A mower's cutter spindle runs in two taper roller bearings in one housing. A cap closes the top and pushes on the upper bearing's outer ring. The part wanted here sits between housing and cap and sets the bearings' end float to 0.05 mm.

- The gap between the two faces is measured on each machine and is about 0.9 mm.
- The cap is 140 mm in diameter; its spigot, 79.9 mm, passes through the part into the housing.
- Two M12 screws, 106.4 mm apart across the centre, pass through and clamp the joint.
- The housing is packed with grease, which must not creep out; water must not get in.
- The float must not change as the machine ages outdoors.

One for each machine, 30 a year.

Rust or a soft gasket would change the float, so this is a flat ring of 304 stainless sheet. The fitter measures the gap with the cap pressed down on the bearing, and adds 0.05 mm to get the thickness; 0.91 mm is the nominal one. Sheet gauges lie about 0.1 mm apart, too coarse for this float, so the ring is made up of thinner ones in 304 shim stock of 0.05, 0.1, 0.2 and 0.5 mm, to the nearest 0.05 mm. The bearing's outer ring sits tight in the housing and doesn't follow the cap by itself, so once the screws are tight the fitter drives the spindle up with a soft mallet until that ring meets the cap. That leaves a float of 0.025 to 0.075 mm, to be checked with a dial gauge. Laser cutting makes the same outline in any gauge.

The ring is as wide as the cap, 140 mm, so the screws clamp it over the cap's whole face and nothing sticks out to catch chaff. Its 80.5 mm hole clears the spigot by 0.3 mm all round. The spigot does the centring, and the ring can't ride up on it.

Two 13.5 mm holes pass the M12 screws. They leave 6 mm of metal towards the bore and 10 mm towards the rim, so an unbroken band lies on each side of every screw. Dry metal under two screws would still let grease creep out and water in, so every face gets a thin film of anaerobic flange sealant, with activator, because it sets too slowly between stainless faces. The film squeezes out until metal meets metal, and so leaves the float alone.

The model, in FreeCAD:

```python
"""Bearing shim."""

import FreeCAD as App
import Part
from FreeCAD import Vector
import math

T1 = 0.91
CLEAR = {3: 3.4, 4: 4.5, 5: 5.5, 6: 6.6, 8: 9, 10: 11, 12: 13.5, 16: 17.5}  # ISO 273 clearance holes
TAPER_D = 80
CAP_D = 140
DECK_MOTOR_BOLTS = 106.4


def polar(r, degrees):
    return r * math.cos(math.radians(degrees)), r * math.sin(math.radians(degrees))


def circle_of(d, count, start=0, about=(0, 0)):
    return [(about[0] + x, about[1] + y) for x, y in (polar(d / 2, start + 360 * k / count) for k in range(count))]


def holes(points, d):
    """Round holes through the shim."""
    return [Part.makeCylinder(d / 2, T1 + 2, Vector(x, y, -1)) for x, y in points]


def make_bearing_shim():
    # its thickness is chosen at assembly for 0.05 mm of end float; the housing is packed with grease
    shim = Part.makeCylinder(CAP_D / 2, T1)
    for hole in holes([(0, 0)], TAPER_D + 0.5) + holes(circle_of(DECK_MOTOR_BOLTS, 2, 90), CLEAR[12]):
        shim = shim.cut(hole)
    return shim


result = make_bearing_shim()
Part.show(result)
```
